- Takes the drive from a servo motor to the large gear in a robot's base joint.
- Distances are from the motor's mounting face.
- Motor shaft: Ø32, with a shoulder at 8 mm and its end at 48 mm. A 10 mm wide key stands 3 mm proud. The shaft end has an M8 thread and takes a Ø38 × 3 washer.
- Mating gear: module 2.5, 84 teeth, 20° pressure angle, face from 26 to 48 mm, axis 135 mm away.
- Torque 22.5 N m rated, 50 N m peak, reversing, at up to 3,600 rpm in grease.
- The motor is fitted and removed with this part on its shaft, through a Ø72 hole.
- Fixed parts begin at 63 mm; the washer and screw head need 11 mm of that. From 15 mm past the shaft's axis, on the side away from the mating gear, they begin at 55 mm.
- 800 a year.

With module 2.5 and 135 mm between centres, the tooth count must be 2 × 135 / 2.5 − 84 = 24. The tips are then Ø65 and pass the Ø72 hole with 3.5 mm to spare all round.

The teeth run from 25 to 49 mm, 1 mm past the mating gear at each end, so small axial errors cost no contact. At peak torque they carry 50 / 0.03 = 1,670 N.

A Ø48 hub reaches back to the motor's shoulder. It is smaller than the Ø53.75 tooth root, so the hob runs out freely over it. The front face stands 1 mm beyond the shaft end, so the washer clamps the pinion and not the shaft.

The keyway clears the key by 0.3 mm and leaves at least 7.1 mm below the tooth roots and, at its corners, 4.1 mm in the hub. I use 16MnCr5, case-hardened for reversing contact, and grind the bore afterwards to bring it true.

The model, in build123d:

```python
"""J1 pinion."""

import math
from typing import NamedTuple
from build123d import *
from build123d import draft as taper

def polar(radius, angle, about=(0, 0)):
    return about[0] + radius * math.cos(math.radians(angle)), about[1] + radius * math.sin(math.radians(angle))


def rectangle(u0, u1, v0, v1):
    return [(u0, v0), (u1, v0), (u1, v1), (u0, v1)]


HERE = Location()
LEAD_IN = 0.8


class Motor(NamedTuple):
    side: float
    length: float
    flange: float
    pilot: float
    circle: float
    screw: int
    shaft: float
    shaft_length: float
    key: float
    key_height: float
    end_screw: int
    hub: float


class Spur(NamedTuple):
    module: float
    pinion: int
    wheel: int

    @property
    def centres(self):
        return self.module * (self.pinion + self.wheel) / 2


LARGE_MOTOR = Motor(155, 220, 14, 110, 165, 10, 32, 48, 10, 3, 8, 48)
MEDIUM_MOTOR = Motor(130, 175, 11, 110, 145, 8, 24, 31, 8, 3, 6, 40)
SMALL_MOTOR = Motor(90, 130, 8, 80, 100, 6, 14, 35, 5, 2, 5, 26)
MOTOR_SHOULDER = 8
J1_GEARS, J3_GEARS = Spur(2.5, 24, 84), Spur(2, 25, 75)
J4_GEARS, J5_GEARS, J6_GEARS = Spur(1.5, 32, 92), Spur(1.5, 40, 40), Spur(1.5, 34, 46)
PINIONS = {"J1": (LARGE_MOTOR, J1_GEARS, 49, 24), "J3": (MEDIUM_MOTOR, J3_GEARS, 36, 16), "J4": (SMALL_MOTOR, J4_GEARS, 79, 16),
           "J5": (SMALL_MOTOR, J5_GEARS, 40, 12), "J6": (SMALL_MOTOR, J6_GEARS, 53, 12)}  # motor, gears, reach from the motor's flange, face width
WASHER_SEATS = {axis: reach for axis, (_, _, reach, _) in PINIONS.items()} | {"J3": 32}  # where the end washer lies: on the front face, but sunk in the J3 pinion
BACKLASH = 0.04  # off the thickness of each tooth, in modules: it leaves room for distortion in the quench, as the flanks are not ground afterwards
ADD = Mode.ADD
CUT = Mode.SUBTRACT
AXES = {"x": Axis.X, "y": Axis.Y, "z": Axis.Z}
CENTRE = [(0, 0)]


def spot(axis, point, height):
    u, v = point
    return Vector({"x": (height, u, v), "y": (u, height, v), "z": (u, v, height)}[axis])


def level(axis, height):
    return {"x": Plane.YZ.offset(height), "y": Plane.XZ.offset(-height), "z": Plane.XY.offset(height)}[axis]


def standing(way, height, point=(0, 0)):
    """The place of a piece whose own z points along way, such as "-y"."""
    axis = way[1]
    return Plane(spot(axis, point, height), level(axis, 0).x_dir, AXES[axis].direction * (1 if way[0] == "+" else -1)).location


def prism(axis, outline, start, end, corner=0, edge=0, arc=None, mode=ADD, frame=HERE, draft=0):
    """Extrudes an outline. corner: its radius or radii; edge: the radius round the end face; arc: the point that is the middle of an arc."""
    with BuildPart() as feature:
        with BuildSketch(level(axis, start)) as sketch:
            if arc:
                with BuildLine():
                    ThreePointArc(*outline[arc - 1:arc + 2])
                    Polyline(*outline[arc + 1:], *outline[:arc])
                make_face()
            else:
                Polygon(*outline, align=None)
            for point, radius in zip(outline, corner if isinstance(corner, list) else [corner] * len(outline)):
                if radius:
                    fillet(sketch.vertices().sort_by_distance(point)[0], radius)
        extrude(amount=end - start, dir=AXES[axis].direction)
        if draft:
            taper(feature.faces() - feature.faces().filter_by(AXES[axis]), Plane(standing(("+" if end > start else "-") + axis, start)), draft)
        if edge:
            fillet(feature.faces().sort_by(AXES[axis])[-1 if end > start else 0].edges(), edge)
    add(frame * feature.part, mode=mode)


def turned(axis, profile, at=CENTRE, mode=ADD, frame=HERE):
    """Revolves a profile of (radius, height) or (radius, height, fillet) about each point."""
    with BuildPart() as feature:
        with BuildSketch(Plane.XZ) as sketch:
            Polygon(*[point[:2] for point in profile], align=None)
            for point in profile:
                if len(point) > 2:
                    fillet(sketch.vertices().sort_by_distance(point[:2])[0], point[2])
        revolve(axis=Axis.Z)
    add([frame * standing("+" + axis, 0, point) * feature.part for point in at], mode=mode)


def disc(axis, diameter, start, end, at=CENTRE, bore=0, edge=0, mode=ADD, frame=HERE):
    rim = (diameter / 2, end, edge) if edge else (diameter / 2, end)
    turned(axis, [(bore / 2, start), (diameter / 2, start), rim, (bore / 2, end)], at, mode, frame)


def hole(axis, diameter, start, end, at=CENTRE, frame=HERE):
    disc(axis, diameter, start, end, at, mode=CUT, frame=frame)


def seat(axis, diameter, mouth, floor, at=CENTRE, stock=0, frame=HERE, lead=LEAD_IN):
    """A bore that fits, with its lead-in; with stock, the cored hole that it is cut from."""
    way, radius = math.copysign(1, floor - mouth), diameter / 2
    if stock:
        hole(axis, diameter - 2 * stock, mouth - way * stock, floor - way * stock, at, frame)
    else:
        turned(axis, [(0, mouth), (radius + lead, mouth), (radius, mouth + way * lead), (radius, floor), (0, floor)], at, CUT, frame)


def flank(module, teeth):
    """Radius and half angle of an involute tooth of 20 degrees: at the root, and at three points up to the tip."""
    pitch = module * teeth / 2
    base, root, tip = pitch * math.cos(math.radians(20)), pitch - 1.25 * module, pitch + module

    def involute(radius):
        angle = math.acos(min(1, base / radius))
        return math.tan(angle) - angle

    low = max(base, root + module / 4)
    return [(r, math.degrees((math.pi / 2 - BACKLASH) / teeth + involute(pitch) - involute(r))) for r in (root, low, (2 * low + tip) / 3, tip)]


def toothed(points, teeth, height):
    """The outline of a wheel with one tooth on +x."""
    rising, falling = ([polar(r, side * half) for r, half in points] for side in (-1, 1))
    with BuildLine(mode=Mode.PRIVATE) as tooth:
        for side in (rising, falling):
            Line(*side[:2])
            ThreePointArc(*side[1:])
        Line(rising[-1], falling[-1])
        Line(falling[0], polar(points[0][0], 360 / teeth - points[0][1]))
    return Pos(0, 0, height) * Face(Wire([edge.rotate(Axis.Z, 360 * k / teeth) for k in range(teeth) for edge in tooth.wire().order_edges()]))


def spur_teeth(module, teeth, start, end):
    extrude(toothed(flank(module, teeth), teeth, start), end - start, dir=(0, 0, 1))


def keyway_top(motor):
    return motor.shaft / 2 + motor.key_height + 0.3


def keyed_bore(motor, start, end, frame=HERE):
    hole("z", motor.shaft, start, end, frame=frame)
    prism("z", rectangle(0, keyway_top(motor), -motor.key / 2, motor.key / 2), start, end, mode=CUT, frame=frame)


axis = "J1"

motor, gears, reach, width = PINIONS[axis]
with BuildPart() as pinion:
    spur_teeth(gears.module, gears.pinion, reach - width, reach)
    disc("z", motor.hub, MOTOR_SHOULDER, reach - width)
    seat("z", motor.shaft, MOTOR_SHOULDER, reach)
    keyed_bore(motor, MOTOR_SHOULDER, reach)
    hole("z", motor.shaft + 8, WASHER_SEATS[axis], reach + 1)

result = pinion.part
```
